- Last gear before the output of a palm-sized robot's servo; spins on a fixed Ø0.8 pin.
- Datum: top of the boss at the pin's foot, z up.
- Everything it meshes with turns on one axis 4.37 mm away, is glass-filled nylon and has module 0.3: a 9-tooth pinion drives it from z = 1.75 to 3.25, and it drives a 20-tooth wheel from z = 3.4 to 5.9.
- Below on the same pin, another gear ends at z = 1.85.
- The cover's room is Ø6.7 up to z = 3.4. Above that it is Ø3.7, closing in at 45° over the last 0.4 mm to a ceiling at z = 6.0. The cover is lowered over this gear.
- Stall: 31.5 mN m here, 21 N on the output wheel. Speed: 310 rpm.
- 500,000 a year.

The 21 N on the output wheel decides this part. Nine teeth at module 0.3 get the full 2.5 mm of that wheel's face; the pinion is 2.65 mm long.

Acetal is the partner for nylon mates, but its yield is only 65 MPa. So the teeth are thickened to 1.85 modules, and the mating wheel gives up the space. The estimate is still 63 MPa with one tooth bearing alone. That is a thin margin, to be proved by test.

The wheel below has 20 teeth and is 1.35 mm thick. The gear is 4.0 mm high, with 0.05 mm to the gear under it and 0.1 mm to the ceiling.

At Ø3.48 the pinion clears the cover by about 0.1 mm. A 0.4 mm chamfer on its upper ends follows the room's sloping corner, and guides the cover and the output wheel on. The gear is moulded, with three gates in wells in its lower face.

CAD program (CadQuery, mm):

```python
"""Fourth gear. Origin: on the axis, in the gear's lower face, which lies 1.9 mm above the top of the pin's boss."""

from math import acos, cos, hypot, pi, radians, sin, sqrt, tan
import cadquery as cq

BOTTOM_H = 6.6
MIDDLE_H = 7.8
RUN = 0.02
END_PLAY = 0.05
FREE = 0.15
STAGES = [(0.15, 10, 29), (0.15, 10, 45), (0.3, 9, 20), (0.3, 9, 20), (0.3, 9, 20)]  # module, pinion teeth, wheel teeth, from the motor to the output; this gear is the fourth wheel and the fifth pinion
PINION_TEETH = [(1.4, 1.85), (1.4, 1.85), (1.3, 1.8), (1.15, 1.55), (1.3, 1.85)]  # addendum and thickness in modules; the weaker plastic takes the thicker teeth
WHEEL_ADDENDUM, ROOT_CLEARANCE = 0.7, 0.25  # in modules
PRESSURE_ANGLE, CENTRE_ALLOWANCE = 20, 0.02
BACKLASH = [0.04, 0.02, 0.02, 0.02, 0.02]  # in mm for each stage, at the opened centres
CENTRES = [m * (pinion + wheel) / 2 + CENTRE_ALLOWANCE for m, pinion, wheel in STAGES]
PIN_D = 0.8
PIN_BOSS_H = 0.1
WHEEL_FACES = [0.75, 0.8, 0.75, 1.35, 2.5]  # FREE lies between one wheel and the next
GATE_WELL_D, GATE_WELL_H, GATES, GATE_R = 0.8, 0.2, 3, [1.3, 2.2, 1.9, 1.9, 1.9]  # wells that sink each wheel's pin gates below its face
TOOTH_CHAMFER = 0.4  # on the upper ends of the long teeth, as a lead-in for their mates and the cover
SEAM_Z = BOTTOM_H + MIDDLE_H
PIN_BOSS_Z = SEAM_Z + PIN_BOSS_H
GEAR_2_Z = PIN_BOSS_Z + END_PLAY
GEAR_3_Z = GEAR_2_Z + WHEEL_FACES[1] + FREE
GEAR_4_Z = GEAR_3_Z + WHEEL_FACES[2] + FREE
OUTPUT_Z = GEAR_4_Z + WHEEL_FACES[3] + FREE
TEETH_TOP_Z = OUTPUT_Z + WHEEL_FACES[4]


def polar(radius, angle):
    return radius * cos(angle), radius * sin(angle)


def level(z):
    return cq.Workplane("XY", origin=(0, 0, z))


def bore(diameter, depth, lead_in):
    """A hole along z from the origin, with a chamfer at its mouth."""
    radius = diameter / 2
    return (
        cq.Workplane("XZ")
        .polyline([(0, 0), (radius + lead_in, 0), (radius, lead_in), (radius, depth), (0, depth)])
        .close()
        .revolve(360, (0, 0, 0), (0, 1, 0))
    )


def base_radius(teeth):
    return teeth / 2 * cos(radians(PRESSURE_ANGLE))


def involute(teeth, radius):
    """The angle by which a flank has leaned in at this radius, in modules, since the pitch circle."""
    alpha = radians(PRESSURE_ANGLE)
    roll = acos(min(base_radius(teeth) / radius, 1))
    return tan(roll) - roll - tan(alpha) + alpha


def gear_teeth(stage, teeth, addendum, thickness, mate_addendum, z):
    """Involute spur outline at height z, with a tooth centred on +x. Below the mate's last contact the flanks flare out into the root."""
    module, pinion, wheel = STAGES[stage]
    mate = pinion + wheel - teeth
    tip_r, root_r = teeth / 2 + addendum, teeth / 2 + CENTRE_ALLOWANCE / module - mate_addendum - ROOT_CLEARANCE
    mate_reach = sqrt((mate / 2 + mate_addendum) ** 2 - base_radius(mate) ** 2)
    form_r = hypot(base_radius(teeth), max((pinion + wheel) / 2 * sin(radians(PRESSURE_ANGLE)) - mate_reach, 0))
    middle_r = (form_r + tip_r) / 2

    def flank(radius, tooth, side):
        return polar(module * radius, 2 * pi * tooth / teeth + side * (thickness / teeth - involute(teeth, radius)))

    def flare(tooth, side):
        x, y = flank(form_r, tooth, side)
        return x * root_r / form_r, y * root_r / form_r

    outline = level(z).moveTo(*flank(root_r, -1 / 2, 0))
    for k in range(teeth):
        outline = (
            outline
            .bezier([flare(k, -1), flank(form_r, k, -1)], includeCurrent=True)
            .threePointArc(flank(middle_r, k, -1), flank(tip_r, k, -1))
            .threePointArc(flank(tip_r, k, 0), flank(tip_r, k, 1))
            .threePointArc(flank(middle_r, k, 1), flank(form_r, k, 1))
            .bezier([flare(k, 1), flank(root_r, k + 1 / 2, 0)], includeCurrent=True)
        )
    return outline.close()


def pinion_teeth(stage, z):
    return gear_teeth(stage, STAGES[stage][1], *PINION_TEETH[stage], WHEEL_ADDENDUM, z)


def wheel_teeth(stage, z):
    """The wheel's teeth fill the pinion's gaps but for the backlash."""
    module, pinion, teeth = STAGES[stage]
    pinion_addendum, pinion_thickness = PINION_TEETH[stage]
    opened = (pinion + teeth) * involute(pinion + teeth, CENTRES[stage] / module)
    return gear_teeth(stage, teeth, WHEEL_ADDENDUM, pi + opened - pinion_thickness - BACKLASH[stage] / module, pinion_addendum, z)


def chamfered_pinion(stage, z, face):
    """The pinion drawn out to that face width, with the teeth's upper ends chamfered."""
    module, teeth, _ = STAGES[stage]
    tip_r = module * (teeth / 2 + PINION_TEETH[stage][0])
    envelope = level(z).circle(tip_r + FREE).extrude(face).faces(">Z").edges().chamfer(TOOTH_CHAMFER + FREE)
    return pinion_teeth(stage, z).extrude(face).intersect(envelope)


def gate_spots(stage):
    return [polar(GATE_R[stage], 2 * pi * k / GATES) for k in range(GATES)]


def gate_wells(stage):
    """A ring of wells in a wheel's flat lower face."""
    return level(0).pushPoints(gate_spots(stage)).circle(GATE_WELL_D / 2).extrude(GATE_WELL_H)


stage = 3
height = TEETH_TOP_Z - GEAR_4_Z
shaft_d = PIN_D

result = (
    wheel_teeth(stage, 0)
    .extrude(WHEEL_FACES[stage])
    .union(chamfered_pinion(stage + 1, WHEEL_FACES[stage], height - WHEEL_FACES[stage]))
    .cut(bore(shaft_d + RUN, height, FREE))
    .cut(gate_wells(stage))
)
```
